- Takes 3 W from a drone's radio module into a stream of air.
- Datum: the module's centre in plan, and the top of its thermal pad once squeezed. x along the air, y across.
- Pad: 14 × 16 mm, centred.
- Two posts with M2 threads at x 0, y ±10.8, level with the pad's top. Screw heads are 4 mm.
- Upright sockets begin at y −13.1, and the blower's at y 13.1; their plugs rise past this piece.
- Blower: ends at x −13.5. Its mouth is 15 mm wide, from 1.3 to 6.1 mm height, and blows toward +x, where the body has outlet slots.
- Leads cross at 9.5 mm height.
- Target: about 30 °C above the air.
- 20,000 a year.

Air enters at one end and leaves at the other, so the section can be the same all along: straight fins, cut from an extruded 6063 bar. Only sawing, two holes and tumbling remain, which is cheaper than milling fins.

- The base is 26 × 26 × 1 mm. It covers the pad and stops 0.1 mm short of the sockets.
- Six fins, 0.9 mm thick and 6.3 mm high, stand 3.2 mm apart. They span 16.9 mm, about the blower's mouth, and end at 7.3 mm, under the leads.
- Fins and base offer about 2,600 mm² to the air, against 676 for a flat plate. At an assumed 40 W/m²K that is 0.1 W/K, so 3 W gives a rise of 30 °C. This must be measured.
- The outer fins end at y ±8.45, which leaves room for the screw heads beside them.

CAD program (FreeCAD, mm):

```python
"""Heat spreader."""

import math
import FreeCAD as App
import Part
from FreeCAD import Vector

CLEAR = 2.3
SPREADER = (26, 26, 1)
SPREADER_SCREWS = [(0, -10.8), (0, 10.8)]
FIN, FINS, FIN_PITCH = (0.9, 6.3), 6, 3.2


def outline(points, r):
    """A closed outline with square corners, each rounded to radius r."""
    corners = []
    for a, b, c in zip(points[-1:] + points, points, points[1:] + points[:1]):
        before, after = (b - a).normalize(), (c - b).normalize()
        middle = b + (after - before) * (r * (1 - math.sqrt(0.5)))
        corners.append((b - before * r, middle, b + after * r))
    edges = []
    for (start, middle, end), (following, _, _) in zip(corners, corners[1:] + corners[:1]):
        edges.append(Part.Arc(start, middle, end).toShape())
        edges.append(Part.LineSegment(end, following).toShape())
    return Part.Wire(edges)


def hole(x, y, z0, z1, d):
    return Part.makeCylinder(d / 2, z1 - z0, Vector(x, y, z0))


def fin_section():
    """The heat spreader's extruded section, its corners rounded"""
    half, base, top = SPREADER[1] / 2, SPREADER[2], SPREADER[2] + FIN[1]
    fins = [(FIN_PITCH * ((FINS - 1) / 2 - k) + side * FIN[0] / 2, z) for k in range(FINS) for side, z in ((1, base), (1, top), (-1, top), (-1, base))]
    points = [(-half, 0), (half, 0), (half, base), *fins, (-half, base)]
    return outline([Vector(-SPREADER[0] / 2, y, z) for y, z in points], 0.4)


spreader = Part.Face(fin_section()).extrude(Vector(SPREADER[0], 0, 0))
spreader = spreader.cut([hole(x, y, -1, SPREADER[2] + 1, CLEAR) for x, y in SPREADER_SCREWS])

result = spreader
Part.show(result)
```
